- Connects the knob of a gas valve to its taper plug. It turns the plug through 230° and pushes a rod below it down by up to 4.8 mm.
- Datum: the face of the valve body that the cap lies on, height 0, on the axis (mm). The body's collar rises 4 above it, inside the cap.
- Push rod: its flat head, 6.5 in diameter, touches the spindle's lower end at height 3. A spring below lifts it with 9 N at rest and 24 N when fully down.
- Plug: 8.1 bore, with a 2.6 wide slot across its top for a driving pin.
- The same pin, hardened, 2.5 × 16, rests at height 7.25 in notches of the cap.
- Cap: 8.2 bore, top at height 11; it is put on over the spindle.
- Knob: D-shaped bore, 8.2 across, 9 deep, flat 2.45 from the axis, closed at height 31.2. On the side away from the flat, two crush ribs run 5 down from the closed end, with their tips 3.87 from the axis. The knob must pull off by hand.
- Turning torque: 0.3 N m.
- Indoors, dry. 100,000 a year.

Three fits settle this part: free in the plug and cap, tight on the pin, and firm but removable in the knob. I make it from bright 8 mm brass bar, C360, which cuts cleanly and slides well. It is sawn to 28.2 mm and chamfered 0.4 at both ends.

The cross hole is 2.48 mm, so the 2.5 mm pin is pressed in. It sits 4.25 mm from the lower end, which leaves 3 mm of metal below it.

The top 10 mm is knurled to 7.8 mm, so it still passes the cap's bore and gives the knob's two ribs something to grip: they press flat on flat, where the bore is 0.05 mm tight, so the knurl bites up to 0.07 mm into them, while the round of the bore clears it. A flat 2.5 mm from the axis carries the torque. It is 1 mm longer than the knob's bore. With the spindle fully down, the flat ends at height 16.4, above the cap, so only the round part runs in the bearing. Flat and pin hole face the same way and are milled in one set-up.

CAD program (FreeCAD, mm):

```python
"""Spindle."""

import FreeCAD as App
import Part
from FreeCAD import Vector

T_FRAME = 1.2
WALL = 2
KNOB_DISC = 723
SHELF = 702
CAP_H = 11
NOTCH_ROOF = 8.5
VALVE_Z = SHELF - T_FRAME - CAP_H
SPINDLE_D, SPINDLE_Z, SPINDLE_FLAT, PIN_D = 8, (3, KNOB_DISC - WALL - VALVE_Z), (2.5, 10), 2.5
PIN_HOLE, SPINDLE_CHAMFER, KNURL_D = PIN_D - 0.02, 0.4, 7.8  # the knurl still passes the cap's bore
PIN_Z = NOTCH_ROOF - PIN_D / 2

low, high = SPINDLE_Z
shoulder = high - SPINDLE_FLAT[1]
spindle = Part.makeCylinder(SPINDLE_D / 2, shoulder - low, Vector(0, 0, low))
knurl = Part.makeCylinder(KNURL_D / 2, SPINDLE_FLAT[1], Vector(0, 0, shoulder))  # knurled for the knob
spindle = spindle.fuse(knurl)
end_edges = [e for e in spindle.Edges if min(abs(e.CenterOfMass.z - z) for z in SPINDLE_Z) < 1e-4]
spindle = spindle.makeChamfer(SPINDLE_CHAMFER, end_edges)

flat = Part.makeBox(5, 10, 2 * SPINDLE_FLAT[1], Vector(SPINDLE_FLAT[0], -5, shoulder))
pin_hole = Part.makeCylinder(PIN_HOLE / 2, 10, Vector(-5, 0, PIN_Z), Vector(1, 0, 0))

result = spindle.cut(flat).cut(pin_hole).removeSplitter()
Part.show(result)
```
